The front wall of a survey drone's aluminium body has two openings for video antennas. We need the cover that carries their sockets.

Datum is the middle of the wall, x sideways, z up. The openings are 10 mm across, at x ±10.5, z 7.5. Through them come 1/4-36 bulkhead sockets, with a hexagon 8 mm across flats behind the cover and a 2 mm nut in front. The antenna's own nut starts 6.5 mm from the cover's inner face. The wall has M2 threads at x ±22.5, z -6 and z 12. It is flat from z -11 to 11 and rounds away beyond that.

A deck overhangs at z 16, and sliding latch parts begin at x ±28.5. Each antenna weighs 14 g and is screwed on by hand. Expect drizzle and dust. 100 a year.

The cover has to hold two light antennas, resist a hand tightening them and keep drizzle and dust out of the openings. A flat plate is enough for that, with sealant behind its top edge. I rout it from 1.5 mm phenolic laminate, which does not rust and needs no tool at 100 a year.

With a 2 mm nut in front, the stack is 3.5 mm, which leaves 3 mm free before the antenna's nut. The socket holes are 6.5 mm for a 6.35 mm thread, so the sockets stand where the wall's openings are and their hexagons clear the metal.

The outline is 51 x 24 mm, centred at z 3.5. Its sides stay 3 mm clear of the latch parts, and its top edge, at z 15.5, stays 0.5 mm below the deck. That leaves material round all four M2 screws, whose 2.4 mm holes take up small errors in the threads' positions. The corners are rounded to 2 mm.

The plate alone does not shut the openings. They reach z 12.5, where the wall has already rounded away by 0.23 mm, and the gap widens to 2.8 mm at the plate's top edge. So once the cover is screwed on, and before the deck is, I have this groove filled from end to end with neutral-cure silicone. It is wiped off level with the plate's edges, which keeps it clear of the deck and the latch parts. A cover that is taken off later needs the deck off too, and fresh silicone.

The model, in CadQuery:

```python
"""Front panel, lying flat: x is sideways, y is the wall's z, and z runs outward from the wall's face."""

import cadquery as cq

PANEL_W, PANEL_H, PANEL_Z, PANEL_T = 51, 24, 3.5, 1.5
PANEL_SCREWS = [(x, z) for x in (-22.5, 22.5) for z in (-6, 12)]
SMA_HOLE = 6.5
FRONT_SMA = (10.5, 7.5)


def pair(x, y):
    return [(-x, y), (x, y)]


sockets = FRONT_SMA

result = (
    cq.Workplane("XY")
    .center(0, PANEL_Z)
    .rect(PANEL_W, PANEL_H)
    .extrude(PANEL_T)
    .edges("|Z")
    .fillet(2)  # on assembly, the groove behind its top edge is filled with silicone
    .cut(cq.Workplane("XY").pushPoints(PANEL_SCREWS).circle(2.4 / 2).extrude(PANEL_T))
    .cut(cq.Workplane("XY").pushPoints(pair(*sockets)).circle(SMA_HOLE / 2).extrude(PANEL_T))
)
```
